Design the housing of a vertical tool axis. Datum: rail seat, centre line and mid-length; up, left and forward positive, mm.

- Rail: 15 wide at +28 across, six M3 on 40 pitch about height +25.
- Carriage behind, at −39: M5 threads at heights −55 and +38, ±14 across; 5 mm dowels on the centre line. The unit must come off from the front.
- Motor at +105, inserted from behind, face at −18: 57 square, M4 on 47.14, pilot 38.1.
- Idler block, 38.6 wide, on a face at −13; M4 at −130, ±11 across.
- Home switch: M3 at +146.5, −23.5 and −32.5 across. Its lead goes out backward at the top.
- Caps at ±151, 98 wide: M3 at ±44 across, −14 and −30.
- The slide, 106 wide and 110 long, passes at +16, its middle between −25 and +75. It rides on ball blocks 32 wide.

The slide weighs 64 N, 66 forward; the belt pulls up to 209 N. 300 yearly.

Rail, belt trough and caps share one section over 302 mm, so this is a 6063 extrusion, milled from front and back. A closed box behind the channel resists the twist from a tool that hangs 66 mm forward. It has side walls of 9.5 mm, which take the cap screws, and a rear wall of 5 mm.

The four M5 screws clamp that rear wall to the carriage. Holes of 9.5 mm in the web let heads and key through from the front. Two reamed holes between them put the unit back in place.

The rear wall is open over the top 76 mm, 60 mm wide, so the motor passes through and seats on the web in a 38.2 mm bore. Its M4 threads lie in the ridges beside the trough, where the metal is 18 mm deep. A notch at the web's top edge lets the switch's lead out. The side walls stop 1.5 mm short of the slide.

CAD program (CadQuery, mm):

```python
"""Z housing, from the brief's datum: x is up, y left and z forward. Its four screws are reached beside the belt, with the cover, the tool plate and the buffer on the slide's top end off, and the slide moved clear of each pair in turn.
The unit then comes off the carriage behind it, once its leads are unplugged and its cable chain is off."""

import math
import cadquery as cq

PITCH = {3: 0.5}  # ISO 261 coarse
TAP_DRILL = {3: 2.5}
CLEARANCE = {4: 4.5, 5: 5.5}  # ISO 273 medium
COUNTERBORE = {5: 9.5}
DRILL_ANGLE = 140
LEAD_IN = 0.4
SLIP = 0.02
LANE = 28  # rail centres
RAIL_W = 15
RAIL_PITCH = 40
TROUGH, RIDGE, SHOULDER_H, WALL_IN, WALL_H = 19.5, 38, 1.5, 45, 14.5
WEB_TOP, WEB_UNDER = -13, -18
CARRIAGE_L = 110
COVER_UNDER = 26
MOTOR_PITCH = 47.14
MOTOR_SEAT_D = 38.2
MOTOR_WINDOW = 60
TEETH = 20
BELT_PITCH = 3
TENSIONER_SLOT_AT = (-17.5, 11)
SENSOR_SCREW_AT = 16.5
SENSOR_PITCH = 9
MM_A_TURN = TEETH * BELT_PITCH
POST_FRONT = 431
BRIDGE_TOP = 479
BEAM_H = 105
X_MID_Z, X_SEAT = BRIDGE_TOP - BEAM_H / 2, POST_FRONT + COVER_UNDER
RIB_TOP = 31
RIB_SCREW = 46.5
RIB_SCREW_BESIDE = 14
Z_SEAT = 387
HOUSING_W = 98
HOUSING_BOTTOM = 284
HOUSING_TOP = 586
HOUSING_L, Z_MID = HOUSING_TOP - HOUSING_BOTTOM, (HOUSING_TOP + HOUSING_BOTTOM) / 2
HOUSING_BACK, HOUSING_REAR_WALL = Z_SEAT - X_SEAT + RIB_TOP, 5
CAP_SCREW_ACROSS, CAP_SCREW_UP = 44, (-14, -30)
LEAD_NOTCH = (0, 16, 8)

TRAVEL, MIDDLE, MOTOR_AT, BELT_LENGTH = 100, 25, 105, 495
IDLER_AT = MOTOR_AT - (BELT_LENGTH - MM_A_TURN) / 2
REACH = TRAVEL / 2 + CARRIAGE_L / 2  # From the middle of the travel to the carriage's end at either limit.
RAIL_SCREWS = math.ceil(2 * REACH / RAIL_PITCH)
GUTTER = -8
WEB = WEB_TOP - WEB_UNDER
RIB_MID = X_MID_Z - Z_MID
CONE = math.tan(math.radians(90 - DRILL_ANGLE / 2))


def turned(places, profile):
    """Revolves a half section (radius, height) about the z axis of each place."""
    hole = cq.Workplane("XZ").polyline(profile).close().revolve(360, (0, 0, 0), (0, 1, 0)).val()
    return places.eachpoint(lambda loc: hole.moved(loc), True)


def tapped(places, m, depth):
    """Blind tapped holes, from their mouths down."""
    full, r = m / 2, TAP_DRILL[m] / 2
    deep = depth + 3 * PITCH[m]
    return turned(places, [(0, 0), (full, 0), (full, -depth), (r, -depth), (r, -deep), (0, -deep - r * CONE)])


# Half the open side of a channel: belt trough, rail ridge, wall.
half = [(TROUGH, WEB_TOP), (TROUGH, SHOULDER_H), (RIDGE, SHOULDER_H), (RIDGE, GUTTER), (WALL_IN, GUTTER),
        (WALL_IN, WALL_H), (HOUSING_W / 2, WALL_H), (HOUSING_W / 2, HOUSING_BACK)]

housing = (
    cq.Workplane("YZ")
    .polyline([*half, *((-y, z) for y, z in reversed(half))])
    .close()
    .extrude(HOUSING_L / 2, both=True)
)
housing = housing.edges("|X").edges(">Y or <Y").fillet(1)
housing = housing.edges("|X").filter(lambda e: abs(e.Center().z - GUTTER) < 0.01).fillet(1)

void = (
    cq.Workplane("XY", origin=(0, 0, HOUSING_BACK + HOUSING_REAR_WALL))
    .box(HOUSING_L, 2 * (RIDGE + 1.5), WEB_UNDER - HOUSING_BACK - HOUSING_REAR_WALL, centered=(True, True, False))
    .edges("|X")
    .fillet(1)
)
# Both seats, each with a shoulder for its rail's outer flank.
rail_seats = cq.Workplane("XY").box(HOUSING_L, 2 * LANE + RAIL_W, SHOULDER_H, centered=(True, True, False))
window_from = MOTOR_AT - MOTOR_WINDOW / 2
window = (
    cq.Workplane("XY", origin=(window_from, 0, HOUSING_BACK))
    .box(HOUSING_L / 2 + 10 - window_from, MOTOR_WINDOW, HOUSING_REAR_WALL, centered=(False, True, False))
    .edges("|Z")
    .fillet(5.5)
)
notch = (
    cq.Workplane("XY", origin=(HOUSING_L / 2 - LEAD_NOTCH[2], LEAD_NOTCH[0], WEB_UNDER))
    .box(LEAD_NOTCH[2] + 10, LEAD_NOTCH[1] - LEAD_NOTCH[0], WEB, centered=False)
    .edges("|Z")
    .fillet(3.5)
)
housing = housing.cut(void).cut(rail_seats).cut(window).cut(notch)

# Rails and home switch
rails = cq.Workplane("XY", origin=(MIDDLE, LANE, 0)).rarray(RAIL_PITCH, 1, RAIL_SCREWS, 1)
home_switch = cq.Workplane("XY", origin=(MIDDLE + REACH + SENSOR_SCREW_AT, -LANE, 0)).rarray(1, SENSOR_PITCH, 1, 2)
housing = housing.cut(tapped(rails, 3, 8)).cut(tapped(home_switch, 3, 6))

# Tensioner, motor seat and motor
tensioner = (
    cq.Workplane("XY", origin=(IDLER_AT + TENSIONER_SLOT_AT[0], 0, WEB_UNDER))
    .rarray(1, 2 * TENSIONER_SLOT_AT[1], 1, 2)
    .circle(4 / 2)
    .extrude(WEB)
)
motor_seat = cq.Workplane("XY", origin=(MOTOR_AT, 0, WEB_UNDER)).circle(MOTOR_SEAT_D / 2).extrude(WEB)
wide, full, relief = CLEARANCE[4] / 2, 4 / 2, 9
motor = turned(
    cq.Workplane("XY", origin=(MOTOR_AT, 0, 0)).rarray(MOTOR_PITCH, MOTOR_PITCH, 2, 2),
    [(0, 0), (wide, 0), (wide, -relief), (full, (full - wide) * CONE - relief), (full, WEB_UNDER), (0, WEB_UNDER)],
)
housing = housing.cut(tensioner).cut(motor_seat).cut(motor)

# Access, carriage and carriage dowels
access = (
    cq.Workplane("XY", origin=(RIB_MID, 0, WEB_UNDER))
    .rarray(2 * RIB_SCREW, 2 * RIB_SCREW_BESIDE, 2, 2)
    .circle(COUNTERBORE[5] / 2)
    .extrude(WEB)
)
carriage = (
    cq.Workplane("XY", origin=(RIB_MID, 0, HOUSING_BACK))
    .rarray(2 * RIB_SCREW, 2 * RIB_SCREW_BESIDE, 2, 2)
    .circle(CLEARANCE[5] / 2)
    .extrude(HOUSING_REAR_WALL)
)
dowel = (5 + SLIP) / 2
carriage_dowels = turned(
    cq.Workplane("XY", origin=(RIB_MID, 0, HOUSING_BACK)).rarray(2 * RIB_SCREW, 1, 2, 1),
    [(0, 0), (dowel + LEAD_IN, 0), (dowel, LEAD_IN), (dowel, HOUSING_REAR_WALL), (0, HOUSING_REAR_WALL)],
)
housing = housing.cut(access).cut(carriage).cut(carriage_dowels)

# Top cap and bottom cap
top_cap = cq.Workplane("YZ", origin=(HOUSING_L / 2, 0, 0)).pushPoints(
    [(y, z) for y in (-CAP_SCREW_ACROSS, CAP_SCREW_ACROSS) for z in CAP_SCREW_UP]
)
bottom_cap = cq.Workplane("ZY", origin=(-HOUSING_L / 2, 0, 0)).pushPoints(
    [(z, y) for y in (-CAP_SCREW_ACROSS, CAP_SCREW_ACROSS) for z in CAP_SCREW_UP]
)
housing = housing.cut(tapped(top_cap, 3, 10)).cut(tapped(bottom_cap, 3, 10))

result = housing
```
